This housing holds a small air cylinder behind a gripper and joins both to a robot. Depths run back from the face on the gripper; angles are seen from the front, 90° up. Sizes in mm.
- Gripper: 35 recess, free for 3 ahead, but in its middle a 14 hub ends 2.5 ahead and an 8 tube 0.4 ahead. On a 44 circle: M4 x 10 bolts at 90°, 210°, 330°, 6.4 into it; M5 mounting screws at 30°, 150°, 270°; a 3 mm pin, 3 proud, at 300°.
- Robot adapter: 32 bore, flat face, 3 mm pin in line with the first.
- Gripper's 4 mm switch: from behind at 70° or 110°, 22.8 out.
- Rod holder from 2 to 11: 13.85, but 11 from 8.6 back, front rim 15.85 by 1.5, 16 mm circlip ahead; its gasket ends at 7.4 and return air enters behind that, round the 11 end.
- Piston 11.88, 9.5 long, 1.5 bumper ahead, travel 5.
- Own 4 mm switch, 22 long.
- Two M5 air fittings, at the rear; 6 bar; 1,000 a year.

Spigot and cylinder must share an axis, or the rod would bind in the gripper. I turn both in one chucking from 6061, then mill and drill the rest and hard anodise it.

A flange 54 mm across and 8 mm thick takes the bolts, with heads sunk 4.4 mm so the adapter lies flat. The gripper's switch grooves continue through it. Behind it a boss goes into the adapter's 32 mm bore. At 32 mm it would have no play there, and anodising adds 0.05 mm to its diameter, so it would jam. I turn it to 31.9 mm, with the same play as the spigot, and 0.05 mm is left once it is anodised.

The cylinder is 12 mm, opening to 14 for the rod holder and 16 for its circlip, so seals pass the edges freely. Its floor lies at 27 mm and stops the piston.

Air to extend the rod enters on the centre line. Return air comes forward through a 2.5 mm drilling, 11 mm below the axis, and crosses by a 2 mm hole into the holder's seat. That hole is drilled from outside, and its mouth is reamed to 2.47 mm for a pressed 2.5 mm ball. Two grooves in the boss give a choice of place for the switch.

CAD program (build123d, mm):

```python
"""Pusher housing. Origin: the face that lies on the gripper; z points forward, so depths are negative."""

import math
from build123d import *

PUSHER_STROKE = 5
JAW_ANGLE = 90  # the first of the three M4 bolts, seen from the front
PILOT = 0.1  # play of a spigot, taken off the shaft; anodising takes up 0.05 of it
LEAD = 0.5  # lead-in chamfer
BREAK = 0.3  # small lead-in chamfer
EDGE = 0.2  # broken edge
PITCH = {2: 0.4, 2.5: 0.45, 3: 0.5, 4: 0.7, 5: 0.8, 10: 1}  # M10 is the fine thread
BOLT_CIRCLE = 44
MOUNT_ANGLE = 30
MOUNT_REAR_HOLE = 5.5
REAR_HOLE, REAR_CBORE, REAR_CBORE_DEPTH = 4.5, 7.5, 4.4
PIN_D = 3
REAR_PIN_ANGLE = 300
PIN_FREE = 3.03
TAP_RUNOUT = 3  # pitches of core hole under a blind thread
BODY_D = 54
RING_BORE = 35  # the gripper's recess, which centres the housing
SEAL_LEAD = (0.4, 1.1)  # 20 degree lead-in for a seal: radial, axial
RING_PLAY = 0.3  # end play of the rod holder; the air holds it against its circlip
RING_GROOVE_PLAY = 0.2  # a circlip's groove is so much wider than the ring, and still H13 when anodised
PORT = 5
PORT_DEPTH = 5
GROOVE_ANGLES, GROOVE_R = (70, 110), 22.8
GROOVE_D = 4.3  # takes a 4 mm round switch
GROOVE_MOUTH, LIP_H, VEE_FOOT, VEE_ANGLE = 3.2, 2, 5.8, 45  # LIP_H: from the groove's centre to the vee's floor
RIM_T = 1.5  # the rim of the rod holder, between shoulder and circlip
FLANGE_L, BOSS_D, HOUSING_L = 8, 32 - PILOT, 33  # the boss goes into the adapter's 32 bore
REAR_SPIGOT_L = 2.7
BOSS_GROOVE_ANGLES, BOSS_GROOVE_R, BOSS_STEP_W = (72, 108), 12.8, 4.4
BOSS_MOUTH_Z = 10.5  # centre of the mouth's round end
PUSHER_BORE, PUSHER_BORE_Z = 12, 11.5  # the cylinder begins behind the cross hole
HOLDER_D, HOLDER_Z, HOLDER_L, SMALL_RING_BORE = 14, 2, 9, 16
SMALL_RING = dict(groove=16.8, t=1, lug=3.8, back=2, hole=1.7, gap=4.2)  # DIN 472 16 x 1
RETURN_R, RETURN_HOLE, CROSS_HOLE, CROSS_Z = 11, 2.5, 2, 10.2  # return air, below the axis, into the holder's seat
BALL_SEAT = 2.47
BALL_SEAT_DEPTH = 2.4
SMALL_PISTON_L = 9.5
BUMPER_T = 1.5
PUSHER_FRONT = HOLDER_Z + HOLDER_L  # in the housing
HOLDER_SHOULDER = HOLDER_Z + RIM_T + RING_PLAY  # in the housing
PUSHER_FLOOR = PUSHER_FRONT + PUSHER_STROKE + BUMPER_T + SMALL_PISTON_L  # in the housing
DOWN = (Align.CENTER, Align.CENTER, Align.MAX)


def polar(r, angle):
    return r * math.cos(math.radians(angle)), r * math.sin(math.radians(angle))


def three(circle, first):
    """Three evenly spaced places on a circle."""
    return [polar(circle / 2, first + k * 120) for k in range(3)]


def core_depth(d, depth):
    """How deep the core hole of a blind thread goes at its full diameter."""
    return depth + TAP_RUNOUT * PITCH[d]


def point(d):
    """Length of a 140 degree drill point."""
    return d / 2 * math.tan(math.radians(20))


def half_section(*outline):
    """The half section of a turned piece from its corners, as (diameter, z)."""
    with BuildSketch(Plane.XZ) as section:
        with BuildLine():
            Polyline([(d / 2, z) for d, z in outline], close=True)
        make_face()
    return section.sketch


def drilled(d, depth):
    """A blind hole, down from the current places, with the drill's point."""
    Cylinder(d / 2, depth, align=DOWN, mode=Mode.SUBTRACT)
    with Locations((0, 0, -depth)):
        Cone(0, d / 2, point(d), align=DOWN, mode=Mode.SUBTRACT)


def countersunk(d):
    """A 90 degree countersink, d across, at the current places."""
    Cone(0, d / 2, d / 2, align=DOWN, mode=Mode.SUBTRACT)


def tapped(d, depth):
    """A blind thread, down from the current places, on its core hole."""
    Cylinder(d / 2, depth, align=DOWN, mode=Mode.SUBTRACT)
    drilled(d - PITCH[d], core_depth(d, depth))
    countersunk(d + 2 * EDGE)


def inner_groove(d, z, width):
    with Locations((0, 0, -z)):
        Cylinder(d / 2, width, align=DOWN, mode=Mode.SUBTRACT)


SMALL_RING_GROOVE = (SMALL_RING["groove"], HOLDER_Z - SMALL_RING["t"], SMALL_RING["t"] + RING_GROOVE_PLAY)


def switch_grooves():
    """Sections of the two round switch grooves, each with its mouth and vee."""
    flare = LIP_H * math.tan(math.radians(VEE_ANGLE))
    with BuildSketch() as grooves:
        with Locations(*[Location(polar(GROOVE_R, a), a) for a in GROOVE_ANGLES]):
            Circle(GROOVE_D / 2)
            Rectangle(LIP_H, GROOVE_MOUTH, align=(Align.MIN, Align.CENTER))
            Polygon((LIP_H, -VEE_FOOT / 2), (2 * LIP_H, -VEE_FOOT / 2 - flare), (3 * LIP_H, 0), (2 * LIP_H, VEE_FOOT / 2 + flare), (LIP_H, VEE_FOOT / 2), align=None)
    return grooves.sketch


spigot = RING_BORE - PILOT
radial, axial = SEAL_LEAD
rear = Location((0, 0, -HOUSING_L), (180, 0, 0))
with BuildPart() as housing:
    revolve(half_section(
        (SMALL_RING_BORE + 2 * BREAK, REAR_SPIGOT_L), (spigot - 2 * BREAK, REAR_SPIGOT_L), (spigot, REAR_SPIGOT_L - BREAK), (spigot, 0), (BODY_D, 0),
        (BODY_D, BREAK - FLANGE_L), (BODY_D - 2 * BREAK, -FLANGE_L), (BOSS_D, -FLANGE_L), (BOSS_D, LEAD - HOUSING_L), (BOSS_D - 2 * LEAD, -HOUSING_L),
        (0, -HOUSING_L), (0, -PUSHER_FLOOR), (PUSHER_BORE, -PUSHER_FLOOR), (PUSHER_BORE, -PUSHER_BORE_Z - axial),
        (PUSHER_BORE + 2 * radial, -PUSHER_BORE_Z), (HOLDER_D, -PUSHER_BORE_Z), (HOLDER_D, -HOLDER_SHOULDER - axial),
        (HOLDER_D + 2 * radial, -HOLDER_SHOULDER), (SMALL_RING_BORE, -HOLDER_SHOULDER), (SMALL_RING_BORE, REAR_SPIGOT_L - BREAK)), Axis.Z)
    inner_groove(*SMALL_RING_GROOVE)
    extrude(switch_grooves(), amount=FLANGE_L, dir=(0, 0, -1), mode=Mode.SUBTRACT)
    for angle in BOSS_GROOVE_ANGLES:
        with Locations(Location((*polar(BOSS_GROOVE_R, angle), -HOUSING_L), (180, 0, 0))):
            drilled(GROOVE_D, HOUSING_L - FLANGE_L)
        side = Plane(origin=(*polar(BOSS_GROOVE_R, angle), -BOSS_MOUTH_Z), x_dir=(0, 0, -1), z_dir=(*polar(1, angle), 0))
        for width, floor in ((GROOVE_MOUTH, 0), (BOSS_STEP_W, LIP_H)):
            with BuildSketch(side.offset(floor)):
                with Locations((HOUSING_L / 2, 0)):
                    SlotCenterToCenter(HOUSING_L, width)
            extrude(amount=2 * LIP_H, mode=Mode.SUBTRACT)
    with Locations(*three(BOLT_CIRCLE, MOUNT_ANGLE)):
        Hole(MOUNT_REAR_HOLE / 2, FLANGE_L)
    with Locations(*[Location((*p, -FLANGE_L), (180, 0, 0)) for p in three(BOLT_CIRCLE, JAW_ANGLE)]):
        CounterBoreHole(REAR_HOLE / 2, REAR_CBORE / 2, REAR_CBORE_DEPTH, FLANGE_L)
    with Locations(polar(BOLT_CIRCLE / 2, REAR_PIN_ANGLE)):  # slip fit; its rear end takes the 3 mm pin of the robot's adapter
        CounterSinkHole(PIN_FREE / 2, PIN_D / 2 + BREAK, FLANGE_L, 90)
    with Locations(rear):  # port that extends the rod
        CounterSinkHole(PORT / 2, PORT / 2 + EDGE, HOUSING_L - PUSHER_FLOOR, 90)
    with Locations(Pos(0, -RETURN_R) * rear):  # port that retracts it
        tapped(PORT, PORT_DEPTH)
        drilled(RETURN_HOLE, HOUSING_L - CROSS_Z + CROSS_HOLE / 2)
    with Locations(Location((0, -BOSS_D / 2, -CROSS_Z), (90, 0, 0))):
        Cylinder(CROSS_HOLE / 2, BOSS_D / 2, align=DOWN, mode=Mode.SUBTRACT)
        Cylinder(BALL_SEAT / 2, BALL_SEAT_DEPTH, align=DOWN, mode=Mode.SUBTRACT)

result = housing.part
```
